A driven wheel on an indoor robot needs a shaft that carries it between two bearings and takes its torque from a coupling on the inner side; four are needed a year. From the wheel's middle, the bearings (12 bore, 6 wide) begin 36.5 mm out on either side, the wheel's hub is 26 mm wide with a 14 mm bore and a 4 mm cross pin through its middle, and the coupling's 12 mm bore starts at 46.5 mm, with an M5 set screw at 52.5 mm and room for the shaft up to 61 mm. The wheel sees up to 350 N upward, as far as 26 mm to either side of its middle, 130 N sideways at its 60 mm radius and 8 N m of torque.

I turn the shaft from 14 mm bright bar in 303 stainless, which cuts cleanly and needs no coating. The bar's own surface, at 13.98 mm, fits the hub, so only the two 12 mm journals are turned.

Their shoulders are 72.8 mm apart between bearings 73 mm apart. That locates the wheel and leaves 0.2 mm of float, so the bearings aren't clamped against each other.

The 4 mm pin hole is reamed together with the hub. At 8 N m the pin sees 571 N in each shear plane, 45 MPa. The hole is also the weakest section in bending: 6.9 N m from the load, 4.6 from its offset and 3.9 from the sideways push make 15.4 N m, which over 139 mm³ gives 111 MPa.

The inner journal runs to 60.5 mm. A flat 13 mm long, milled 5 mm from the axis, gives the coupling's set screw a face to bear on.

CAD program (CadQuery, mm):

```python
"""Wheel shaft."""

import cadquery as cq

WHEEL_X = 253.5
CHEEK_GAP = 73
SHAFT_D, SHAFT_BODY_D, SHAFT_FLAT, SHAFT_FLAT_L = 12, 14, 5, 13
COUPLING_X = 192
CROSS_PIN = (4, 40)  # diameter and length; hub and shaft are reamed together


def make_wheel_shaft():
    shoulder, outer, inner = CHEEK_GAP / 2 - 0.1, CHEEK_GAP / 2 + 7, COUPLING_X + 1 - WHEEL_X
    r, body = SHAFT_D / 2, SHAFT_BODY_D / 2 - 0.01
    shaft = (
        cq.Workplane("XY")
        .polyline([
            (inner, 0),
            (inner, r - 0.5),
            (inner + 0.5, r),
            (-shoulder, r),
            (-shoulder, body - 0.3),
            (0.3 - shoulder, body),
            (shoulder - 0.3, body),
            (shoulder, body - 0.3),
            (shoulder, r),
            (outer - 0.5, r),
            (outer, r - 0.5),
            (outer, 0),
        ])
        .close()
        .revolve(360, (0, 0, 0), (1, 0, 0))
    )
    flat = cq.Workplane("XY", origin=(inner, 0, SHAFT_FLAT)).box(
        SHAFT_FLAT_L, SHAFT_D, SHAFT_D - SHAFT_FLAT, centered=(False, True, False)
    )
    pin_hole = cq.Workplane("XY").circle(CROSS_PIN[0] / 2).extrude(SHAFT_BODY_D / 2, both=True)
    return shaft.cut(flat).cut(pin_hole)


result = make_wheel_shaft()
```
